Two lift cylinders in a truck's mast get their oil from one junction block between them. Each needs a rigid line from the block; that makes 24 a year.

All positions lie in one upright plane. x is measured from the mast's centreline, z from the floor.
- The cylinder's elbow opens upward at x = 169.5. Its socket for 12 mm pipe is 14 mm deep, from z = 427 down to 413.
- The block's socket also opens upward, at x = 14, from z = 1,020 down to 1,006.
- Both sockets seal with a cutting ring and union nut on a straight, round end.
- A plate crosses the mast at z = 1,390.
- Oil flow is 11.8 l/min at about 104 bar; the relief valve opens at 180 bar.
- The line doesn't move in use. Dry indoor hall.

Both sockets open upward, so the line is an upside-down U with one long leg. I bend it from precision steel tube, S235, 12 mm outside with a 1.5 mm wall, and paint it. The last 30 mm at each end stay bare, since a cutting ring must bite into clean steel and can leak on paint.

The 9 mm bore has 63.6 mm², so 197 cm³/s flows at 3.1 m/s, which is modest for a pressure line. At 180 bar the wall bears about 18 × 12 / (2 × 1.5) = 72 MPa.

Two bends of 36 mm radius, three times the diameter, keep the tube round. The crest lies at z = 1,080. That leaves 38 mm of straight tube at the block's end, 24 mm of it above the socket for the nut, and it stays far below the crossing plate. Both bends lie in one plane, so the same pipe turned round serves the other cylinder.

CAD program (CadQuery, mm):

```python
"""Feed pipe."""

import cadquery as cq

WALL, RIB = 20, 15
WALL_TOP = 260
LEG_TOP = WALL_TOP + RIB
RAIL_T = 21
PACKER_T = 12
RAIL_TOP = LEG_TOP + PACKER_T + RAIL_T
SHOE = (28, 70, 19)
SHOE_SEAT = (40, 1)
BED_Z = RAIL_TOP + SHOE[2] - SHOE_SEAT[1]
MAST_Z = BED_Z + WALL
LIFT_PORT_Z = 55
FEED_AT = (169.5, 164.5)
FEED_TOP = 1080
TEE = (56, 30, 70)
TEE_Z = 950
PIPE_D = 12
PIPE_WALL = 1.5
PIPE_R = 36
ELBOW_H = 26
SOCKET_L = 14
FEED_LINE = [(FEED_AT[0], MAST_Z + LIFT_PORT_Z + ELBOW_H - SOCKET_L), (FEED_AT[0], FEED_TOP), (TEE[0] / 4, FEED_TOP), (TEE[0] / 4, TEE_Z + TEE[2] - SOCKET_L)]
corners = FEED_LINE

path = (
    cq.Workplane("XZ")
    .moveTo(*corners[0])
    .lineTo(corners[1][0], corners[1][1] - PIPE_R)
    .tangentArcPoint((corners[1][0] - PIPE_R, corners[1][1]), relative=False)
    .lineTo(corners[2][0] + PIPE_R, corners[2][1])
    .tangentArcPoint((corners[2][0], corners[2][1] - PIPE_R), relative=False)
    .lineTo(*corners[3])
)

pipe = (
    cq.Workplane("XY", origin=(corners[0][0], 0, corners[0][1]))
    .circle(PIPE_D / 2)
    .circle(PIPE_D / 2 - PIPE_WALL)
    .sweep(path)
)

result = pipe
```
